This part ends a welding cobot's arm: it joins the last drive to whatever tool is fitted. 300 a year.

Take the joining face with the drive as zero. There a V-clamp with 15° flanks grips a lip 66 mm across and 1.6 mm thick at its rim, over a 61 mm groove; the shoulder is at 4 mm. The drive's pilot is 52 mm, 2.5 mm long, and one 2.5 mm dowel sits on a 56.5 mm circle.

The tool side follows ISO 9409-1-50-4-M6: four M6 on a 50 mm circle, a 31.5 mm recess, a 6 mm dowel. A cable leaves at its centre through a 12 mm seal.

Inside sits a 51 mm round circuit board on three M3 spacers, on a 42 mm circle. Outside are a glowing ring (72.1 mm bore, 6 mm high), one M8x1 socket and, opposite, two M8x0.75 buttons 14 mm apart, all with 11 mm heads. The drive peaks at 50 Nm. IP54, with spatter.

Nearly everything here is round and on one axis, so it is turned from 6061-T6 bar in two chuckings, then milled, drilled and nickel plated.

It is a cup 77 mm across. The 52 mm pilot bore simply runs on down to the floor, so one cut makes both pilot and room for the 51 mm board. The floor is 11 mm thick, which gives the M6 screws almost two diameters of thread and lets the M3 holes for the spacers stay blind. Under the 4 mm recess, 7 mm remain. The M6 holes come out in the board's room, and with dry threads water could creep through to it and the part would miss IP54. So the tool's four screws go in with medium thread locker, which seals them and still lets them be undone by hand; they get it afresh at every change of tool.

The ring sits on a 72 mm step right below the coupling; six 4 mm holes let the board's light through to it. The fittings need a flat seat, so two flats, 13 mm high, are milled on opposite sides. The buttons' flat is cut 1.5 mm deeper than the socket's, because two heads side by side need a wider one. A drilled mark on the side shows the axis's zero.

The part in CadQuery (millimetres):

```python
"""Tool flange. z = 0 is the coupling's shoulder; the joining face lies at z = 4, and the tool's face at z = -32."""

import math
import cadquery as cq

PITCH = {3: 0.5}
TAP_DRILL = {3: 2.5}
LEAD = 0.5  # lead-in chamfer
PIN_BOND = 0.02
V_FLANK = 15
MARK_D, MARK_IN = 2, 4  # zero marks


class Small:
    """J4 to J6, laid out like the large joint."""

    neck_l, lip_r, lip_w, groove_r, pilot_r, pilot_l, dowel = 4, 33, 1.6, 30.5, 26, 2.5, (2.5, 6)  # coupling
    dowel_r = (pilot_r + groove_r) / 2


FLANGE_R, FLANGE_H, FLANGE_FLOOR, LIGHT_R, LIGHT_H = 38.5, 32, 11, 36, 6
TOOL_PCD, TOOL_PILOT, TOOL_DOWEL = 50, 31.5, 6  # ISO 9409-1-50-4-M6
TOOL_BOARD_PCD = 42
FITTINGS_Z, FITTINGS_W, SOCKET_FLAT, BUTTON_FLAT = -15, 13, 37, 35.5
TOOL_WAY = 12


def blind_depth(d, depth):
    return depth + 2.5 * PITCH[d]


def reamed(d, depth):
    """Blind dowel holes, ending in the drill's point."""
    return turned([(0, 0), (d / 2, 0), (d / 2, -depth), (0, -depth - 0.3 * d)])


def chamfered(points):
    """Corner points of an outline; a third number is that corner's chamfer."""
    out = []
    for before, (u, v, *size), after in zip(points[-1:] + points[:-1], points, points[1:] + points[:1]):
        for other in (before, after) if size else ():
            share = size[0] / math.hypot(other[0] - u, other[1] - v)
            out.append((u + (other[0] - u) * share, v + (other[1] - v) * share))
        out += [] if size else [(u, v)]
    return out


def turned(points):
    return cq.Workplane("XZ").polyline(chamfered(points)).close().revolve(360, (0, 0, 0), (0, 1, 0))


def lip_at(m, r):
    """A lip's thickness at this radius."""
    return m.lip_w + (m.lip_r - r) * math.tan(math.radians(V_FLANK))


def dowel_depth(m):
    """In the socket. It stands out less than the pilot, which enters first."""
    return m.dowel[1] - m.pilot_l + 0.5


def tool_flange_section():
    floor, way = FLANGE_FLOOR - FLANGE_H, TOOL_WAY / 2
    return [
        (way, 4 - FLANGE_H, LEAD),
        (TOOL_PILOT / 2, 4 - FLANGE_H),
        (TOOL_PILOT / 2, -FLANGE_H, LEAD),
        (FLANGE_R, -FLANGE_H, 1),
        (FLANGE_R, -LIGHT_H),
        (LIGHT_R, -LIGHT_H),
        (LIGHT_R, 0, 0.3),
        (Small.groove_r, 0),
        (Small.groove_r, Small.neck_l - lip_at(Small, Small.groove_r)),
        (Small.lip_r, Small.neck_l - Small.lip_w),
        (Small.lip_r, Small.neck_l),
        (Small.pilot_r, Small.neck_l, LEAD),
        (Small.pilot_r, floor),
        (way, floor, LEAD),
    ]


def make_tool_flange():
    flange = turned(tool_flange_section())

    # coupling dowel
    dowel = reamed(Small.dowel[0] + PIN_BOND, dowel_depth(Small))
    flange = flange.cut(dowel.translate((Small.dowel_r, 0, Small.neck_l)))

    # An axis is mastered with the mark on its housing in line with the mark on the next link.
    mark = reamed(MARK_D, 1).rotate((0, 0, 0), (0, 1, 0), -90)
    flange = flange.cut(mark.translate((-FLANGE_R - 0.6, 0, -LIGHT_H - MARK_IN)))

    # into the board's room; thread locker on the tool's screws seals them
    tool_face = cq.Workplane("XY", origin=(0, 0, -FLANGE_H))
    flange = flange.cut(tool_face.polarArray(TOOL_PCD / 2, 45, 360, 4).circle(3).extrude(FLANGE_FLOOR))
    tool_pin = reamed(TOOL_DOWEL + PIN_BOND, 7).rotate((0, 0, 0), (1, 0, 0), 180)
    flange = flange.cut(tool_pin.translate((0, -TOOL_PCD / 2, -FLANGE_H)))

    # Blind threads, with the drilled room under the tap.
    for d, depth in ((3, 6.5), (TAP_DRILL[3], blind_depth(3, 6.5))):
        pillars = cq.Workplane("XY", origin=(0, 0, FLANGE_FLOOR - FLANGE_H)).polarArray(TOOL_BOARD_PCD / 2, 0, 360, 3)
        flange = flange.cut(pillars.circle(d / 2).extrude(-depth))

    # light holes
    light = cq.Workplane("YZ", origin=(LIGHT_R, 0, -LIGHT_H / 2)).circle(2).extrude(-(LIGHT_R - Small.pilot_r + 0.5))
    for angle in range(30, 360, 60):
        flange = flange.cut(light.rotate((0, 0, 0), (0, 0, 1), angle))

    # flats and holes for the socket and the buttons
    socket_face = cq.Workplane("XZ", origin=(0, -SOCKET_FLAT, FITTINGS_Z))
    button_face = cq.Workplane("XZ", origin=(0, BUTTON_FLAT, FITTINGS_Z))
    flange = flange.cut(socket_face.rect(FLANGE_R, FITTINGS_W).extrude(5))
    flange = flange.cut(button_face.rect(FLANGE_R, FITTINGS_W).extrude(-5))
    flange = flange.cut(socket_face.circle(4).extrude(-13))
    flange = flange.cut(button_face.pushPoints([(-7, 0), (7, 0)]).circle(4).extrude(13))  # drag and record
    return flange


result = make_tool_flange()
```
